A model aeroplane's pod is a thin shell round two upright side plates. This frame ties shell and plates together just ahead of the wing joint. Measure x from the centre and z up from the shell's seam.

- Side plates, of plywood and already joined by trays: outer faces at x = ±42. Their lower edge steps up from z = −96 ahead of the frame to −93 behind its front face.
- Shell inside: half width 87 at the seam, floor at −106, top at +92.6; superellipse of exponent 3.3, each half leaning in 1.5°.
- Two hatch rails lie on the frame, undersides at z = 55. The space between and above them stays open for the battery.
- Leads up to 4.5 mm thick pass at x = −60, z = 34 and at x = 62 to 64, z = −29 to −35.
- Lifting the aircraft by its belly puts up to 70 N on the frame.
- 200 a year.

The battery needs an open top and the side plates are already joined when the frame goes on, so the frame is a U that slides over them. It is laser-cut from 3 mm plywood, which glues well to the plates.

The notch is 84.2 mm wide, with 0.1 mm of glue each side. Its floor at z = −93.1 takes the plates' lower edge, and the 3 mm step stops the frame at its station. Both arms end at z = 55 to carry the rails.

Under the notch 12.8 mm of wood remains in the middle. With 70 N there, 70 × 84 / 4 over 3 × 12.8² / 6 gives 18 MPa, which birch plywood carries.

Two windows of 22 x 50 mm in each arm pass the leads and save weight. The outline leaves 0.12 mm for glue in the lower shell. Under the upper shell, which closes last, it leaves 0.4 mm for thickened epoxy.

The model, in build123d:

```python
"""Wing frame, lying flat about z = 0: y is the height above the shell's seam, z points forward."""

import math
from bisect import bisect
from itertools import accumulate
from build123d import *

GLUE = 0.1
POD = [
    (58, 38, -44, 34, 2.1),
    (68, 52, -64, 47, 2.4),
    (85, 64, -81, 58, 2.8),
    (110, 73, -93, 68, 3.1),
    (150, 80, -101, 78, 3.3),
    (210, 85, -105, 85, 3.3),
    (300, 88, -107, 90, 3.3),
    (450, 88, -107, 94, 3.3),
    (560, 85, -104, 95, 3.2),
    (630, 76, -90, 88, 3),
    (700, 57, -64, 66, 2.7),
    (770, 34, -36, 37, 2.3),
    (830, 16, -16, 16, 2),
    (840, 13, -13, 13, 2),  # run-out of the mould
]
WALL, DRAFT = 1, 1.5
SHELL_GAP, CROWN_GAP = 0.12, 0.4  # bond lines of the frames: in the lower shell; under the upper one, which is bedded on thickened epoxy
TAPE_W = 20
TAPE_T = 0.4
PLY = 3
BAY_HALF = 39
SIDE_X = BAY_HALF + PLY
WING_FRAME_Y = 428
SIDE_STEPS = (-99, -96, -93, -50)
RAIL_Z = 55
ROOT_X = 116
JOINER_Y = 450
sin = lambda a: math.sin(math.radians(a))
cos = lambda a: math.cos(math.radians(a))
tan = lambda a: math.tan(math.radians(a))


def across(y, x=0, z=0):
    """The plane across the aircraft at station y; its normal points forward."""
    return Plane((x, y, z), x_dir=(1, 0, 0), z_dir=(0, -1, 0))


def pod_row(y):
    """The pod's row at any station, on curves that never overshoot the given ones."""
    rates = [[(v - u) / (b[0] - a[0]) for u, v in zip(a, b)] for a, b in zip(POD, POD[1:])]
    slopes = [rates[0], *([2 * p * q / (p + q) if p * q > 0 else 0 for p, q in zip(a, b)] for a, b in zip(rates, rates[1:])), rates[-1]]
    k = min(max(bisect([row[0] for row in POD], y) - 1, 0), len(POD) - 2)
    h = POD[k + 1][0] - POD[k][0]
    t = (y - POD[k][0]) / h
    return [(1 + 2 * t) * (1 - t) ** 2 * a + t * (1 - t) ** 2 * h * p + t * t * (3 - 2 * t) * b + t * t * (t - 1) * h * q
            for a, b, p, q in zip(POD[k], POD[k + 1], slopes[k], slopes[k + 1])][1:]


def pod_size(y, inset=0.0):
    """Half width, keel, crown and fullness, inset square to the skin."""
    row, behind = pod_row(y), pod_row(y + 0.1)
    return [*(row[i] + way * inset * math.hypot(1, (behind[i] - row[i]) / 0.1) for i, way in enumerate((-1, 1, -1))), row[3]]


def pod_arch(y, side, inset=0.0):
    """The upper (1) or lower (-1) half of the pod's section, from +x to -x."""
    half, keel, crown, n = pod_size(y, inset)
    high = crown if side > 0 else keel
    lean = tan(DRAFT) * abs(high)
    turns = [k * 180 / 400 for k in range(401)]
    rise = [abs(sin(t)) ** (2 / n) if 0 < t < 180 else 0 for t in turns]
    fine = [Vector((half - lean * r) * math.copysign(abs(cos(t)) ** (2 / n), cos(t)), y, high * r) for t, r in zip(turns, rise)]
    run = [0, *accumulate((b - a).length for a, b in zip(fine, fine[1:]))]
    spots = [(bisect(run, s := run[-1] * k / 12) - 1, s) for k in range(1, 12)]
    points = [fine[0], *(fine[i] + (fine[i + 1] - fine[i]) * ((s - run[i]) / (run[i + 1] - run[i])) for i, s in spots), fine[-1]]
    ways = [Vector(-lean, 0, way * high).normalized() * (run[-1] / 12) for way in (1, -1)]
    return Edge.make_spline(points, ways, parameters=list(range(13)), scale=False)


def seen_in(plane, shape):
    """A face or point that lies in a plane, in that plane's own x and y."""
    local = plane.to_local_coords(shape)
    return (local.X, local.Y) if isinstance(local, Vector) else local


def windows(*boxes, r=6, mode=Mode.SUBTRACT):
    """Round-cornered rectangles (x0, x1, y0, y1) in the current sketch."""
    for x0, x1, y0, y1 in boxes:
        with Locations(((x0 + x1) / 2, (y0 + y1) / 2)):
            if r:
                RectangleRounded(abs(x1 - x0), abs(y1 - y0), r, mode=mode)
            else:
                Rectangle(abs(x1 - x0), abs(y1 - y0), mode=mode)


def frame_outline(y, thick=PLY):
    """The shell's inside at the frame's narrower face."""
    y = min((y, y + thick), key=lambda at: sum(map(abs, pod_size(at)[:3])))
    upper, lower = pod_arch(y, 1, WALL + CROWN_GAP), pod_arch(y, -1, WALL + SHELL_GAP)
    return seen_in(across(y), Face(Wire([upper, Edge.make_line(upper @ 1, lower @ 1), lower, Edge.make_line(lower @ 0, upper @ 0)])))


def tape_reliefs(y):
    """Flats that clear a glass tape inside the shell's seam, for frames that stand in its way; this one doesn't and has none."""
    half, _, crown, n = pod_size(y + PLY * (y > JOINER_Y), WALL + CROWN_GAP + TAPE_T)
    flat = (half - tan(DRAFT) * TAPE_W / 2) * (1 - (TAPE_W / 2 / crown) ** n) ** (1 / n)
    windows(*[(s * flat, s * ROOT_X, -crown, crown) for s in (1, -1)], r=0)


SIDE_BAYS = [(s * 50, s * 72, z0, z1) for s in (1, -1) for z0, z1 in ((-62, -12), (-4, 46))]
y = WING_FRAME_Y
keel = SIDE_STEPS[2]

with BuildPart() as frame:
    with BuildSketch():
        add(frame_outline(y))
        windows((-SIDE_X - GLUE, SIDE_X + GLUE, keel - GLUE, 100), (-100, 100, RAIL_Z, 100), r=0)
        windows(*SIDE_BAYS)
        if y < WING_FRAME_Y:
            tape_reliefs(y)
    extrude(amount=PLY / 2, both=True)

result = frame.part
```
